A belt deep inside a robot's base has to be tensioned from below, with no room for a hand. The motor hangs on an 8 mm plate, screwed up against fixed posts. Design the piece that shifts the plate and then stays put; two are used per robot, so 800 a year.

At each of two M6 screws, the plate has a slot 10.2 wide and 12.2 long, lying square to the belt's pull. The screw's place is fixed by the post. Your piece must move the plate 1 mm either way along the belt. The same screw then locks it, and the setting must not slip while it is tightened.

Tools reach it only along the screw's axis, from about 145 mm below. The motor's side is 12 mm from that axis. At full motor torque the belt pulls with 7.2 N m / 22.3 mm = 320 N, shared by the two.

The plate has to shift about a fixed screw, with tools coming only along its axis, so I use an eccentric bush. Its Ø10 spigot fits the 10.2 slot, and the 6.2 mm screw hole is 1 mm off centre, which gives the travel asked for. The slot's extra length takes up the sideways part of the motion.

The spigot is 7 mm long in an 8 mm plate. It can't touch the post, so the screw clamps the plate and not the bush.

The head is a hexagon, 14 across flats and 4 thick. A tubular spanner turns it and holds it while a key passes through to the screw. Its corners reach at most 9.1 mm from the screw's axis, clear of the motor.

I turn it from 14 mm hexagon bar of free-cutting steel, so the flats need no milling, and blacken it. The thinnest wall is 5 − 1 − 3.1 = 0.9 mm. It carries only 160 N, backed by the screw.

CAD program (FreeCAD, mm):

```python
"""Motor 1 eccentric."""

import math

import FreeCAD as App
import Part
from FreeCAD import Vector

screw = 6
plate = 8
spigot, flats = 10, 14
THROW = 1
ECCENTRIC_HEAD = 4

# z = 0 is the face of its hexagon that meets the plate. Drawn head up; in the robot the head hangs down.
low = 1 - plate
lead = Part.makeCone(spigot / 2 - 0.3, spigot / 2, 0.3, Vector(0, 0, low))
shank = Part.makeCylinder(spigot / 2, -low - 0.3, Vector(0, 0, low + 0.3))

corner = flats / 2 / math.cos(math.radians(30))
points = [
    Vector(corner * math.cos(math.radians(60 * i)), corner * math.sin(math.radians(60 * i)), 0)
    for i in range(6)
]
hexagon = Part.Face(Part.makePolygon(points + points[:1]))
head = hexagon.extrude(Vector(0, 0, ECCENTRIC_HEAD))

bush = head.multiFuse([shank, lead]).removeSplitter()

hole = Part.makeCylinder((screw + 0.2) / 2, ECCENTRIC_HEAD + plate + 0.5, Vector(0, THROW, -plate))
result = bush.cut(hole)
Part.show(result)
```
